- A stationary sleeve through a robot's turning waist: cables pass inside it, and the reducer's grease stays outside.
- Heights are from the underside of the fixed drum, on the waist's axis.
- The drum has a Ø50 bore from 4 to 26, and below it a Ø58 recess. The drum's underside sits on a flat plate.
- A reducer sleeve of Ø52 bore turns round the part at up to about 790 rpm.
- A rotary seal, 50 x 62 x 7, sits in the turning deck from 134 to 141. It runs on the part at up to 25 rpm.
- A rubber plug in the deck starts at 144 and turns with it.
- Seven cables form a bundle of about Ø34, which twists 170° each way.
- The part goes into the drum from below, and then with the drum up through the sleeve and the seal, which are already in place. No load but its own fit.
- Yearly need: 300.

Three things set the diameters: the Ø50 seal, the Ø52 sleeve that spins round it, and a bundle of Ø34 that must twist freely. I turn it from thick C45 tube with a bore of 44. That leaves 10 mm over the bundle and a 3 mm wall.

Most of the outside is 49.96, so it slides up through the drum and clears the spinning sleeve by 1 mm all round. Only the 22 mm inside the drum's bore is 50.05, for a press fit that holds the tube and closes that end against grease. A 2 mm taper leads from one diameter to the other.

A Ø56 collar, 3 thick, stops the tube against the step of the recess. It lies 1 mm inside the drum's underside, so it can't hold the drum off its plate. The top ends at 143: 2 mm past the seal, and 1 mm short of the plug that turns above it.

The outside of the top 3 mm is a smooth cone at 30° to the axis, from 49.96 down to Ø46.5, which opens the seal's lip as the tube goes up through it. A 0.5 chamfer would leave an end of Ø48.96, about as wide as the seal's free lip or wider, so it could catch the lip, fold it over and let grease through to the cables. The cone starts at 140; the lip runs at about 136.5, on the full diameter. With the bore's own 0.5 chamfer the end face is 0.75 wide, which is enough for a rim that carries nothing.

The model, in CadQuery:

```python
"""Cable tube."""

import cadquery as cq

LEAD_IN = 0.5
PLAY = 0.04  # of pilots and spigots, off the shaft
J1_REDUCER_OUT_Z = 54
TUBE_D = 50
TUBE_BORE = 44
J1_SEAT = 80
CARRIER_Z = J1_SEAT - J1_REDUCER_OUT_Z
DECK_TOP = 150
TUBE_LEAD = (46.5, 3)  # the smooth cone that opens the deck seal's lip: diameter of its end, and length

bottom, flange_top, top = 1, 4, DECK_TOP - 7
flange_r = (TUBE_D + 6) / 2
seat_r = (TUBE_D + 0.05) / 2
tube_r = (TUBE_D - PLAY) / 2
bore_r = TUBE_BORE / 2

# The half section as (r, z), counter-clockwise, with its outer corners chamfered.
outline = [
    (bore_r + LEAD_IN, bottom),
    (flange_r - LEAD_IN, bottom),
    (flange_r, bottom + LEAD_IN),
    (flange_r, flange_top - LEAD_IN),
    (flange_r - LEAD_IN, flange_top),
    (seat_r, flange_top),
    (seat_r, CARRIER_Z),
    (tube_r, CARRIER_Z + 2),
    (tube_r, top - TUBE_LEAD[1]),
    (TUBE_LEAD[0] / 2, top),
    (bore_r + LEAD_IN, top),
    (bore_r, top - LEAD_IN),
    (bore_r, bottom + LEAD_IN),
]

result = cq.Workplane("XZ").polyline(outline).close().revolve(360, (0, 0, 0), (0, 1, 0))
```
